The right half of a toy's gearbox also carries the flywheel's cover. Datum: the flywheel's axis at the joint with the left half; (forward, up), depth to the right.

- Axle gears at (±33, -3.5), 13.3 across: 4.7 mm journals from a shoulder at depth 4.8 to depth 8. The frame holds a sleeve in a 7.2 mm bore, to depth 14.4.
- Gears on 2 mm pins: 21.7 across at (±16.8, -1.8), 15.6 at (-3.6, 9.2), 15.1 at (6.2, 7.4). Hubs end at depth 4, pins at 6.3. The wheel of the 15.1 gear reaches 4.8, round a 5 mm recess at its hub.
- Flywheel: goes in from the right after closing. Pinion 6.3 across; flange 11.4 across from depth 7.1; discs 24 across from 8.2.
- A gear on the left half's stub, 11.4 across at its tooth roots with a 5.65 mm bore, ends 0.8 left of the joint and must not slide off.
- Left half: peg holes of 2.1 at (±28, -11.4), 2 x 6 screws from the left at (±29.3, 6), (0, -11.1).
- Flywheel cover: 25.2 inside, two 2 x 6 screws on a 16.5 radius, at 150° and 330°, counted from forward toward up.
- Insert under the toy's roof: slopes down to the right over the gear at (-3.6, 9.2). At 8 behind the datum and depth 6.6 its underside is about 16.9 up.

200,000 a year.

The flywheel covers two of the gear pins, so this half has to hold them in very little depth. Its outer face is at 6.6 mm. The pin seats start on bosses that reach inward to 4.2 and end at 6.6, which gives 2.4 mm of hole. The caps that close them stop at 7.5, 0.7 short of the discs.

It is moulded in ABS with 1.3 mm walls, in lobes round the gears. One side of the tool forms all the seats and both pegs, so they agree with each other.

A 7.1 mm opening lets the flywheel's pinion in after the box is closed. Beside it two slim posts reach 0.6 mm past the joint and stop the loose gear with 0.2 mm of play, on the ring between its bore and its teeth.

Outside, a low spigot of 25.05 mm centres the cover, and two bosses inside the wall take its screws. Sleeves run out to depth 14 and carry the axle gears' journals in 4.85 mm bores.

The model, in build123d:

```python
"""Gearbox right. x is forward, y up from the floor, z the depth to the right of the joint; the flywheel's axis is at (0, 20).
X, Y and Z in the names of sizes are the toy's: to the right, forward and up."""

import math
from build123d import *

POD_Y = 33
AXLE_Z = 16.5
THIN_WALL = 1.3
DRAFT = 1
RUN = 0.15
LEAD_IN = 0.3
LAND, PIN_DRAFT = 1.5, 0.6  # a long moulded bore is true over this length and opens beyond it
PILOT_D = 1.6
BOSS_R = 2.1
PILOT_DEPTH = 5.4
PEG_D = 2
PEG_L = 2.2
JOURNAL_D = 4.7
AXLE_ROOM_D = 3.7
AXLE_GEAR_X = 8
ROW_MODULE = 0.6
FINE_MODULE = 0.5
ADDENDUM = 1.1
AXLE_TEETH = 20
IDLER_TEETH = 34
MIDDLE_TEETH = 22
FIRST_TEETH = 29
STEP_TEETH = 28
PINION_TEETH = 10
PINION_SHIFT, PINION_ADDENDUM = 0.4, 1.34
ROW_X = (-4.8, -0.8)
STEP_X = (3.2, 4.8)
GEAR_X = (ROW_X[0], STEP_X[1])
PIN_HUB_X = (ROW_X[0], 4)  # the hub of a gear on a pin reaches from boss to boss, so that it can't rock into the next plane
GEAR_FLOAT = 0.2
PIN_L = 14
PIN_X = -7.7
PIN_SEAT_D = 2.05
PIN_FLOAT = 0.3
FLYWHEEL_Z, STEP_ANGLE = 20, 50
MIDDLE_CENTRES = ROW_MODULE * ((MIDDLE_TEETH + PINION_TEETH) / 2 + PINION_SHIFT)
FIRST_CENTRES = FINE_MODULE * ((FIRST_TEETH + PINION_TEETH) / 2 + PINION_SHIFT)
STEP_CENTRES = FINE_MODULE * ((STEP_TEETH + PINION_TEETH) / 2 + PINION_SHIFT)
FIRST_ANGLE = STEP_ANGLE + math.degrees(math.acos((MIDDLE_CENTRES ** 2 + STEP_CENTRES ** 2 - FIRST_CENTRES ** 2) / (2 * MIDDLE_CENTRES * STEP_CENTRES)))
IDLER_SHARE = (IDLER_TEETH + MIDDLE_TEETH) / (2 * IDLER_TEETH + MIDDLE_TEETH + AXLE_TEETH)  # of the way from the flywheel to an axle


def polar(r, angle, about=(0, 0)):
    return (about[0] + r * math.cos(math.radians(angle)), about[1] + r * math.sin(math.radians(angle)))


def slope(angle):
    return math.tan(math.radians(angle))


AXLES_AT = [(-POD_Y, AXLE_Z), (POD_Y, AXLE_Z)]
IDLERS_AT = [(way * POD_Y * IDLER_SHARE, FLYWHEEL_Z + (AXLE_Z - FLYWHEEL_Z) * IDLER_SHARE) for way in (-1, 1)]
FLYWHEEL_AT = (0, FLYWHEEL_Z)
FIRST_AT = polar(MIDDLE_CENTRES, FIRST_ANGLE, FLYWHEEL_AT)
STEP_AT = polar(STEP_CENTRES, STEP_ANGLE, FLYWHEEL_AT)
PINS_AT = [*IDLERS_AT, FIRST_AT, STEP_AT]
BOX_X, TIP_ROOM, FLYWHEEL_ROOM_R = 6.6, 0.4, 12.6
BOX_FLOOR = BOX_X - THIN_WALL
SLEEVE_R = 3.45
SLEEVE_X = 14
PIP_R, PIP_FLOOR = 2.1, 0.9  # closes a pin's seat
THRUST_R, AXLE_THRUST_R, GATE_RELIEF_D = 2.9, 3.4, 4
BOX_SCREWS_AT = [(-29.3, 26), (29.3, 26), (0, 8.9)]
BOX_PEGS_AT = [(-28, 8.6), (28, 8.6)]
BOX_WEBS_AT, BOX_WEB_R = [(side * y, z) for y, z in ((28.3, 23.8), (27.2, 10.2)) for side in (-1, 1)], 1.6  # fill the notches behind the lugs
LOBE_ROUND = 3.6  # the highest lobe is rounded off under the insert
IDLER_STOPS_AT, IDLER_STOP_R = [polar(4.7, angle, FLYWHEEL_AT) for angle in (205, 325)], 0.95  # keep the middle idler on its stub
CAP_SCREWS_AT = [polar(16.5, angle, FLYWHEEL_AT) for angle in (150, 330)]
SPIGOT_H = 0.5
SPIGOT_T = 1


def post(at, r, z0, z1, draft=DRAFT):
    """A round boss or hole of radius r at z0, which narrows toward z1."""
    base = Plane((*at, z0), x_dir=(1, 0, 0), z_dir=(0, 0, z1 - z0))
    height = abs(z1 - z0)
    return Solid.make_cone(r, r - height * slope(draft), height, base) if draft else Solid.make_cylinder(r, height, base)


def bore(at, d, z0, z1):
    return post(at, d / 2, z0, z1, 0)


def long_bore(at, d, z0, z1):
    """A bore that is true from z0 over its land, and opens from there toward z1 to free the mould's pin."""
    land = z0 + math.copysign(LAND, z1 - z0)
    return bore(at, d, z0, land) + post(at, d / 2, land, z1, -PIN_DRAFT)


def pilot(at, mouth, way):
    """The hole for a tapping screw, which is true to size at half its depth."""
    return post(at, (PILOT_D + PILOT_DEPTH * slope(PIN_DRAFT)) / 2, mouth, mouth + way * PILOT_DEPTH, PIN_DRAFT)


def turned(profile):
    """A solid of revolution about z from (radius, z) corners."""
    with BuildPart() as part:
        with BuildSketch(Plane.XZ):
            with BuildLine():
                Polyline(*profile, close=True)
            make_face()
        revolve(axis=Axis.Z)
    return part.part


def round_hole(d, mouth, end):
    """A seat with a lead-in at its mouth."""
    return turned([(0, mouth), (d / 2 + 0.2, mouth), (d / 2, mouth + math.copysign(LEAD_IN, end - mouth)), (d / 2, end), (0, end)])


def tip_r(teeth, module):
    return module * (teeth / 2 + (PINION_ADDENDUM if teeth == PINION_TEETH else ADDENDUM))


def chambers(way, depth):
    """One lobe round each gear: the outside of a half, or the room depth inside it."""
    wheels = [(FIRST_AT, FIRST_TEETH, FINE_MODULE), (STEP_AT, STEP_TEETH, FINE_MODULE),
              *[(at, AXLE_TEETH, ROW_MODULE) for at in AXLES_AT], *[(at, IDLER_TEETH, ROW_MODULE) for at in IDLERS_AT]]
    rooms = [*[(at, tip_r(teeth, module) + TIP_ROOM) for at, teeth, module in wheels], (FLYWHEEL_AT, FLYWHEEL_ROOM_R)]
    highest, *others = [post(at, r + THIN_WALL - depth, 0, way * (BOX_X - depth)) for at, r in rooms]
    with BuildPart() as part:
        add(highest)
        fillet(part.edges().group_by(Axis.Z)[-1 if way > 0 else 0], LOBE_ROUND - depth)
        add(others)
    return part.part


def gearbox_half(way, screw_r, gated=()):
    """The shell, the axle sleeves, the pin seats and the lugs that both halves have. At the pins in gated, the thrust face clears the scar of a gear's gate."""
    face, floor = way * (GEAR_X[1] + GEAR_FLOAT), way * BOX_FLOOR
    pin_face = PIN_HUB_X[1] + GEAR_FLOAT if way > 0 else PIN_HUB_X[0] - GEAR_FLOAT
    pin_end = PIN_X + PIN_L + PIN_FLOAT if way > 0 else PIN_X - PIN_FLOAT
    with BuildPart() as part:
        add(chambers(way, 0))
        for places, r in ((BOX_SCREWS_AT, screw_r), (BOX_PEGS_AT, BOSS_R), (BOX_WEBS_AT, BOX_WEB_R)):
            add([post(at, r, 0, way * BOX_X) for at in places])
        add(chambers(way, THIN_WALL) - post(BOX_SCREWS_AT[2], screw_r, 0, floor, -DRAFT), mode=Mode.SUBTRACT)
        for at in AXLES_AT:
            add([post(at, SLEEVE_R + 0.04, way * BOX_X, way * SLEEVE_X, PIN_DRAFT), post(at, AXLE_THRUST_R, face, floor, -DRAFT)])
            step = way * (AXLE_GEAR_X + 3 * GEAR_FLOAT)
            add([long_bore(at, JOURNAL_D + RUN, step, face), post(at, AXLE_ROOM_D / 2, way * SLEEVE_X, step, -PIN_DRAFT)], mode=Mode.SUBTRACT)
        for at in PINS_AT:
            add([post(at, PIP_R, way * BOX_X, pin_end + way * PIP_FLOOR), post(at, THRUST_R if at in gated else PIP_R, pin_face, floor, -DRAFT)])
            add(round_hole(PIN_SEAT_D, floor if at in gated else pin_face, pin_end).moved(Location(at)), mode=Mode.SUBTRACT)
        for at in gated:
            add(bore(at, GATE_RELIEF_D, pin_face, floor), mode=Mode.SUBTRACT)
    return part.part


spigot = FLYWHEEL_ROOM_R - RUN / 2
with BuildPart() as part:
    add(gearbox_half(1, BOSS_R + 0.3))
    add([post(at, IDLER_STOP_R, ROW_X[1] + GEAR_FLOAT, BOX_FLOOR, -PIN_DRAFT) for at in IDLER_STOPS_AT])
    add([post(at, BOSS_R - 0.1, BOX_X - PILOT_DEPTH - 1, BOX_FLOOR, -DRAFT) for at in CAP_SCREWS_AT])
    add(turned([(spigot - SPIGOT_T, BOX_X), (spigot, BOX_X), (spigot, BOX_X + SPIGOT_H - 0.3), (spigot - 0.2, BOX_X + SPIGOT_H),
                (spigot - SPIGOT_T + 0.05, BOX_X + SPIGOT_H)]).moved(Location(FLYWHEEL_AT)))
    for at in BOX_PEGS_AT:
        add(turned([(0, 0), (PEG_D / 2, 0), (PEG_D / 2, 0.4 - PEG_L), (PEG_D / 2 - 0.3, -PEG_L), (0, -PEG_L)]).moved(Location(at)))
        add(post(at, PEG_D / 2, BOX_X, THIN_WALL), mode=Mode.SUBTRACT)
    add(bore(FLYWHEEL_AT, 2 * (tip_r(PINION_TEETH, FINE_MODULE) + TIP_ROOM), 0, BOX_X), mode=Mode.SUBTRACT)
    add([pilot(at, 0, 1) for at in BOX_SCREWS_AT], mode=Mode.SUBTRACT)
    add([pilot(at, BOX_X, -1) for at in CAP_SCREWS_AT], mode=Mode.SUBTRACT)

result = part.part
```
